This cover closes the outer face of a robotic mower's drive wheel, keeps grass off the axle's end and gives the wheel its look; it turns at 36 rpm in sun, rain and mud, and 30,000 are needed a year. From the wheel's web as datum, the recess is 9 mm deep and about 196 mm across, with a bead of 194.9 mm bore whose inner ledge lies 5.1 mm up, and the axle's end stands 4 mm up in the middle. It must hold without screws, and come off when the wheel is serviced.

The wheel already offers a bead, so the disc snaps behind it. Its rim carries a barb of 195.8 mm diameter, which overlaps the bead by 0.45 mm. Passing it strains the rim by about 0.45/97.5 = 0.5 percent, easy for ASA, which also keeps its colour in the sun.

The rim's foot stands on the web. The barb's top is 4.85 mm up, 0.25 mm under the ledge, so the snap closes even when both mouldings vary. The face ends 8.5 mm up, 0.5 mm inside the wheel's side. Both ledges are square, so the disc must be prised off. The gap at the bead, nowhere over 0.4 mm, gives a tool no hold, so the disc has a notch opposite the gate, 10 mm wide and 4 mm deep from the barb inward, right through edge and rim. A screwdriver with a 1 mm blade, held at about 45 degrees, reaches under the face there and levers on the wheel's side. Alone, the notch would let grass in to the axle's end, so a wall goes with it: it hangs from the face 3 mm behind the notch, reaches down to the web and runs into the rim on both sides. It is 1.2 mm thick at its root, 0.6 of the face's thickness, to keep the sink mark on the face faint.

The face is 2 mm thick. A ring-shaped valley between the raised middle and the edge stiffens the wide face. In the middle the underside clears the axle's end by 2 mm.

The mould parts at the barb. In the notch its halves shut on each other, so the face's edge leans by 3.5 degrees there. A flat 0.8 mm deep in the rim takes the gate, so its stub can't touch the wheel.

The model, in FreeCAD:

```python
"""Outer disc. z runs out along the axle; the wheel's web, from which the brief measures, lies at z = 9.5 (WEB_Z)."""

import math
import FreeCAD as App
import Part
from FreeCAD import Vector

GATE_SUNK = 0.8  # a flat of this depth takes the gate's vestige on a rim that fits in another piece
THIN_COVE = 1.2
SHUT_OFF = 3.5  # degrees of lean on an edge where the halves of the mould shut on each other
TRACK = 475
WHEEL_OUT = 18.5
FACE_X = 203
STAND_OFF = 1
AXLE_STEPS = {"start": -8, "journal": 2, "collar": 8, "collar end": 13, "seal": 19.5, "nose": 26, "flats": 27, "pin": 43, "end": 47}  # from the gearbox's face


def tan(angle):
    return math.tan(math.radians(angle))


def oblong(x0, x1, y0, y1, r=0):
    return [(x0, y0, r), (x1, y0, r), (x1, y1, r), (x0, y1, r)]


def contour(plan, inset=0, z=0):
    """A polygon with round corners, moved inward by inset."""
    spots = [Vector(p[0], p[1], z) for p in plan]
    way = math.copysign(1, sum(a.cross(b).z for a, b in zip(spots, spots[1:] + spots[:1])))
    corners = []
    for k, p in enumerate(spots):
        a, b = (p - spots[k - 1]).normalize(), (spots[(k + 1) % len(spots)] - p).normalize()
        turn = math.atan2(a.cross(b).z, a.dot(b))
        left = Vector(0, 0, 1).cross(a + b).normalize()
        p = p + left * (way * inset / math.cos(turn / 2))
        if len(plan[k]) < 3 or not plan[k][2]:
            corners.append([p])
            continue
        r = max(plan[k][2] - way * inset * math.copysign(1, turn), 0.3)
        leg = r * abs(math.tan(turn / 2))
        corners.append([p - a * leg, p + left * math.copysign(r / math.cos(turn / 2) - r, turn), p + b * leg])
    edges = []
    for c, d in zip(corners, corners[1:] + corners[:1]):
        if len(c) > 1:
            edges.append(Part.Arc(*c).toShape())
        edges.append(Part.LineSegment(c[-1], d[0]).toShape())
    return Part.Wire(edges)


def prism(plan, z0, z1, draft=1):
    """The plan at z0, drawn to z1; it narrows on the way by the draft."""
    return Part.makeLoft([contour(plan, 0, z0), contour(plan, abs(z1 - z0) * tan(draft), z1)], True, True)


def turned(profile):
    """A profile of (radius, z, corner radius) turned about z."""
    face = Part.Face(contour(profile))
    face.rotate(Vector(0, 0, 0), Vector(1, 0, 0), 90)
    face.rotate(Vector(0, 0, 0), Vector(0, 0, 1), 180)  # the seam falls on -x, in the notch
    return face.revolve(Vector(0, 0, 0), Vector(0, 0, 1), 360)


WEB_Z = FACE_X + STAND_OFF + AXLE_STEPS["pin"] - TRACK / 2
BED_R = 98
DISC_CATCH = (-12.7, 14.6)  # the ledges behind which the inner and the outer disc snap
BARB_ROOM = 0.25  # between the outer disc's barb and its ledge, with the disc on the wheel's web
OUTER_BARB_Z = DISC_CATCH[1] - BARB_ROOM
PRISE_W, PRISE_DEPTH = 10, 4  # the notch for a screwdriver; its depth is from the barb inward
PRISE_ROOM, PRISE_WALL = 3, 1.2  # the room for the tip under the face, and the wall round it that keeps grass out

disc = turned([(0, 17.5), (52, 17, 8), (61, 12.8, 8), (76, 13.4, 12), (89, 18, 6), (BED_R - 0.9, 18, 1), (BED_R - 0.7, OUTER_BARB_Z), (BED_R - 0.1, OUTER_BARB_Z), (BED_R - 0.12, OUTER_BARB_Z - 1), (BED_R - 0.8, WEB_Z), (BED_R - 2.4, WEB_Z), (BED_R - 2.8, 16, THIN_COVE),
               (89.4, 16, 4), (76.4, 11.4, 14), (60.6, 10.8, 10), (51.6, 15, 6), (0, 15.5)])
for z in (WEB_Z, WHEEL_OUT):  # the flat for the gate, inside the wheel's ring
    disc = disc.cut(prism(oblong(BED_R - 0.1 - GATE_SUNK, BED_R + 1, -20, 20), OUTER_BARB_Z, z, -1))

# Opposite the gate: the wall, from within the face down to the web and out into the rim, then the notch
half, end = PRISE_W / 2, PRISE_DEPTH + 0.1 - BED_R
side = half + 1
wall = prism(oblong(1.6 - BED_R, end + PRISE_ROOM + PRISE_WALL, -side - PRISE_WALL, side + PRISE_WALL), 17, WEB_Z, 0.6)
wall = wall.cut(prism(oblong(-BED_R - 2, end + PRISE_ROOM, -side, side, THIN_COVE), 17, WEB_Z, -0.6))
disc = disc.fuse(wall)
for z, lean in ((WEB_Z, 1), (WHEEL_OUT, SHUT_OFF)):
    disc = disc.cut(prism(oblong(-BED_R - 2, end, -half, half, THIN_COVE), OUTER_BARB_Z, z, -lean))

result = disc.removeSplitter()
Part.show(result)
```
